In the front of a circuit breaker's lid there is an opening that leads straight to the switching mechanism. A small removable panel has to close it, flush with the lid.

Measured from the lid's front face and the opening's centre:

- The recess for the panel is 20.7 × 7.5 mm and 1.2 mm deep.
- Inside it, the opening is 11.3 × 5.1 mm. It narrows by 0.5° a side towards the back, and its rear edge lies 7.45 mm behind the front face.
- At one end the recess is 1.15 mm longer over part of its height, so that a blade can reach the panel's edge.

The panel must push in by hand, stay put when the breaker snaps, and come out with a blade without breaking. It carries no other load. The air round it reaches 50 °C. There is one in each breaker, so 200,000 a year.

A plate of 20.2 × 7 × 1.2 mm fills the recess flush, with 0.25 mm of play all round. Two legs, 4.6 mm wide and 1.1 mm thick, reach through the opening and catch behind its rear edge.

Each barb stands out 0.55 mm, of which about 0.46 mm overlaps the edge. Pushing the panel in bends a leg by that much over 7 mm, a strain of 1.5 × 1.1 × 0.46 / 7² = 1.5 %. PC V0 takes this without cracking. The barb's back slopes at 45°, so a pull from the blade bends the legs inwards again; a square back would lock.

The panel is injection moulded on edge, with the mould opening along its width. Plate, legs and barbs are then one profile in that direction, and the barbs need no slides. The parting runs through the middle of the width, with 0.5° of draft to either side.

CAD program (OpenSCAD, mm):

```openscad
// Upper panel.

$fn = 96;

DRAFT = 0.5;
UPPER_PANEL = [20.2, 7];
// snap legs
PANEL_T = 1.2;
PANEL_LEG = 7.5;
PANEL_GRIP = 5.5;
PANEL_LEG_WIDE = 4.6;

function unit(v) = v / norm(v);
function left_normal(v) = [-v.y, v.x];

// Moves every side of a counterclockwise polygon inwards by d, keeping its corners sharp.
function inset(points, d) =
    let (n = len(points))
    [for (i = [0 : n - 1])
        let (
            a = left_normal(unit(points[i] - points[(i + n - 1) % n])),
            b = left_normal(unit(points[(i + 1) % n] - points[i]))
        )
        points[i] + d * (a + b) / (1 + a * b)];

// Extrudes a counterclockwise polygon both ways from z = 0, narrowing by the draft.
module drafted(points, height, draft = DRAFT) {
    n = len(points);
    half = height / 2;
    end = inset(points, half * tan(draft));
    polyhedron(
        points = concat(
            [for (p = end) [p.x, p.y, -half]],
            [for (p = points) [p.x, p.y, 0]],
            [for (p = end) [p.x, p.y, half]]
        ),
        faces = concat(
            [[for (i = [0 : n - 1]) i]],
            [[for (i = [n - 1 : -1 : 0]) 2 * n + i]],
            [for (k = [0, 1], i = [0 : n - 1])
                [k * n + i, (k + 1) * n + i, (k + 1) * n + (i + 1) % n]],
            [for (k = [0, 1], i = [0 : n - 1])
                [k * n + i, (k + 1) * n + (i + 1) % n, k * n + (i + 1) % n]]
        ),
        convexity = 4
    );
}

module block(x, y, height) {
    drafted([[x[0], y[0]], [x[1], y[0]], [x[1], y[1]], [x[0], y[1]]], height);
}

// Moulded on edge: z runs across its width, and the face looks along y.
module make_panel(long, wide) {
    leg = [
        [0, -0.5], [-1.1, -0.5], [-1.1, -PANEL_LEG - 1.9], [-0.2, -PANEL_LEG - 1.9], [0.55, -PANEL_LEG - 0.7],
        [0.55, -PANEL_LEG - 0.45], [0, -PANEL_LEG + 0.1]  // the barb's back slopes, so that the panel can be prised out
    ];
    union() {
        block([-long / 2, long / 2], [-PANEL_T, 0], wide);
        for (side = [0, 1])
            mirror([side, 0, 0])
                drafted([for (p = leg) [PANEL_GRIP + p.x, p.y]], PANEL_LEG_WIDE);
    }
}

make_panel(UPPER_PANEL[0], UPPER_PANEL[1]);
```
